- Brings liquid nitrogen from a feed line to a cooling block, inside a vacuum.
- Datum: the floor of the block's socket, which opens downward (z up). The socket is 4.1 mm wide and 3 mm deep.
- The other end enters a 4.1 mm socket along x, 5 mm deep, with its floor at x 17, y 0, z -49.
- When cold, that second socket moves 0.3 mm along +x. The first stays where it is.
- Room: a 22 mm passage round x 0, y 7.5 down to z -34, and 26 mm wide on to z -36. Below it a box: x ±18, y -36.5 to 79.5, z -36 to -70. Touching a wall would leak heat.
- Both joints are permanent and leak-tight.
- Down to -196 °C, at 0.5 bar; the block also heats up to 450 °C.
- 60 a year.

The tube's real problem is the 0.3 mm that its far end moves each time it cools. A plain elbow has only its drop to bend, 46 mm below the socket. With both ends held that gives up to 6 × 200,000 × 2 × 0.3 / 46² = 340 MPa, more than annealed 304 stands without yielding.

So I add a hairpin: two legs, 32 mm long between corner points, that lie across the movement and bend instead. The estimate is then 110 MPa, to be tested. The hairpin is slanted by 30°, which fits its 16 mm between legs into the box. The tube passes the narrow passage about 1.4 mm clear and stays 2 mm or more from the box's walls.

The tube is seamless 304, 4 mm outside and 3 mm inside. It bends easily when annealed, conducts little heat and brazes well. All bends have a centreline radius of 8 mm, so one bending die makes the whole piece.

The model, in OpenSCAD:

```openscad
/* Supply tube. */

$fn = 96;

LINE_Z = -51;
TUBE_D = 4;
TUBE_BORE = 3;
TUBE_R = 8;
TUBE_END = 17;
COOLER_Z = -2;
TUBE_DROP = LINE_Z - COOLER_Z;
HAIRPIN_L = 32;
HAIRPIN_SLANT = 30;
HAIRPIN_X = -2 * TUBE_R * cos(HAIRPIN_SLANT);
HAIRPIN_Z = TUBE_DROP + 2 * TUBE_R * sin(HAIRPIN_SLANT);
SUPPLY_RUN = [
    [0, 0, HAIRPIN_Z],
    [0, -HAIRPIN_L, HAIRPIN_Z],
    [HAIRPIN_X, -HAIRPIN_L, TUBE_DROP],
    [HAIRPIN_X, 0, TUBE_DROP],
    [TUBE_END, 0, TUBE_DROP]
];

eps = 0.001;

function unit(v) = v / norm(v);

// Vector w, square to u, carried a degrees round a bend from u towards v
function turn(w, u, v, a) = w + (w * v) * ((cos(a) - 1) * v - sin(a) * u);

// Sections [centre, x, y] from corner i to the end; every corner is a right angle
function sections(p, x, y, i = 1) =
    i == len(p) - 1 ? [[p[i], x, y]] :
    let (
        u = unit(p[i] - p[i - 1]),
        v = unit(p[i + 1] - p[i]),
        centre = p[i] + TUBE_R * (v - u),
        steps = ceil($fn / 4)
    )
    concat(
        [for (k = [0 : steps])
            let (a = 90 * k / steps)
            [centre + TUBE_R * (sin(a) * u - cos(a) * v), turn(x, u, v, a), turn(y, u, v, a)]],
        sections(p, turn(x, u, v, 90), turn(y, u, v, 90), i + 1)
    );

// The tube starts at the origin and heads down
module bent_tube(points) {
    x = [1, 0, 0];
    y = [0, -1, 0];
    start = [0, 0, 0];
    all = concat([[start, x, y]], sections(concat([start], points), x, y));
    // Bends that meet without a straight share one section
    path = [for (i = [0 : len(all) - 1])
        if (i == 0 || norm(all[i][0] - all[max(i - 1, 0)][0]) > eps) all[i]];

    n = $fn;
    ring = 2 * n;
    last = (len(path) - 1) * ring;

    skin = [for (s = path, d = [TUBE_D, TUBE_BORE], j = [0 : n - 1])
        s[0] + d / 2 * (cos(360 * j / n) * s[1] + sin(360 * j / n) * s[2])];

    outside = [for (k = [0 : len(path) - 2], j = [0 : n - 1])
        let (a = k * ring + j, b = k * ring + (j + 1) % n)
        [a, a + ring, b + ring, b]];
    bore = [for (k = [0 : len(path) - 2], j = [0 : n - 1])
        let (a = k * ring + n + j, b = k * ring + n + (j + 1) % n)
        [a, b, b + ring, a + ring]];
    start_face = [for (j = [0 : n - 1])
        let (b = (j + 1) % n)
        [j, b, b + n, j + n]];
    end_face = [for (j = [0 : n - 1])
        let (a = last + j, b = last + (j + 1) % n)
        [a, a + n, b + n, b]];

    polyhedron(skin, concat(outside, bore, start_face, end_face), convexity = 10);
}

bent_tube(SUPPLY_RUN);
```
